Two upright rails join a robot's outer shells at its sides, and each needs a foot on the frame. Datum: the frame tray's top face and the robot's axis, with x outward.

- Tray: 3 mm thick, flat out to x = 130, with two 5.5 mm holes at x = 105 and 121, y = 0, free for nuts below.
- Rail: flat inner face at x = 197.5, 32 mm wide, with its lower end 38 mm below the datum. M3 countersunk screws come from outside, 13 and 29 mm below the datum. No nut can be held behind them.
- A turning door and its arm sweep past from 28 mm above the datum upward. Frame posts start at y = ±50.
- A guest who leans on the robot puts 100 N down on each rail, whose centre is at x = 201, or up to 200 N on one rail when leaning over that side. The shells stand on the chassis and can carry part of it.
- Dry indoor use; 3,000 a year.

The rail has to be held below the door's sweep, so the bracket runs out flat from the tray and turns down behind the rail. One bend in a laser-cut strip does that, with no tool to pay for.

The strip is 3 mm S235, as wide as the rail at 32 mm, tumbled and zinc plated. It leaves the tray's flat at x = 130, which gives the 100 N load a lever of 71 mm. The stress there is 7,100 / (32 x 3² / 6) = 148 MPa, against a yield of 235. The full 200 N on one rail would exceed that, so the shells must then carry part of it, which is to be tested.

The M3 threads are cut in the leg itself, six turns in 3 mm, so the rail's screws go in from outside alone. The foot has two 5.5 mm clearance holes for M5 screws with nuts. The leg ends level with the rail.

CAD program (build123d, mm):

```python
"""Rail bracket. z is measured from the floor: the tray's top face, the brief's datum, lies at z = 462."""

from build123d import *

UP = (0, 0, 1)
RIGHT = (1, 0, 0)
SIDES = (-1, 1)
CLEAR = {3: 3.4, 4: 4.5, 5: 5.5, 6: 6.6}  # clearance holes, ISO 273 medium
SHEET = 3
DRIVE_TOP = 462
RAIL_X = 197.5
RAIL_W = 32
RAIL_Z0 = 424
RAIL_SCREW_Z = (433, 449)
RAIL_FOOT_X = 96
RAIL_FOOT_SCREW_X = (105, 121)


def facing(point, direction):
    """A place whose z axis points along direction, and whose x axis is level."""
    z = Vector(direction).normalized()
    return Location(Plane(point, x_dir=(1, 0, 0) if abs(z.Z) > 0.999 else Vector(UP).cross(z), z_dir=z))


def on_level(points, z, direction=UP):
    return [facing((x, y, z), direction) for x, y, *_ in points]


def through_holes(places, d, depth):
    with Locations(*places):
        Cylinder(d / 2, 2 * depth, mode=Mode.SUBTRACT)


def bent_section(plane, points, t):
    """The section of a bent sheet along its middle line. Every bend has an inner radius of one thickness."""
    line = [Vector(p) for p in points]
    ways = [(b - a).normalized() for a, b in zip(line, line[1:])]
    normals = [Vector(-w.Y, w.X) for w in ways]
    mitres = [normals[0], *((a + b) / (1 + a.dot(b)) for a, b in zip(normals, normals[1:])), normals[-1]]
    left, right = ([p + m * side * t / 2 for p, m in zip(line, mitres)] for side in (1, -1))
    with BuildSketch(plane) as section:
        Polygon(*[(p.X, p.Y) for p in right + left[::-1]], align=None)
        for k in range(1, len(line) - 1):
            inner, outer = (left[k], right[k]) if ways[k - 1].cross(ways[k]).Z > 0 else (right[k], left[k])
            fillet(section.vertices().sort_by_distance(inner)[0], t)
            fillet(section.vertices().sort_by_distance(outer)[0], 2 * t)
    return section.sketch


RAIL_FEET = [(s * x, 0) for s in SIDES for x in RAIL_FOOT_SCREW_X]


def rail_screws(x):
    return [facing((x, 0, z), RIGHT) for z in RAIL_SCREW_Z]


x, z = RAIL_X - SHEET / 2, DRIVE_TOP + SHEET / 2
with BuildPart() as bracket:
    extrude(bent_section(Plane.XZ, [(RAIL_FOOT_X, z), (x, z), (x, RAIL_Z0)], SHEET), amount=RAIL_W / 2, both=True)
    through_holes(on_level(RAIL_FEET[2:], DRIVE_TOP), CLEAR[5], 2 * SHEET)
    through_holes(rail_screws(RAIL_X), 3, 2 * SHEET)

result = bracket.part
```
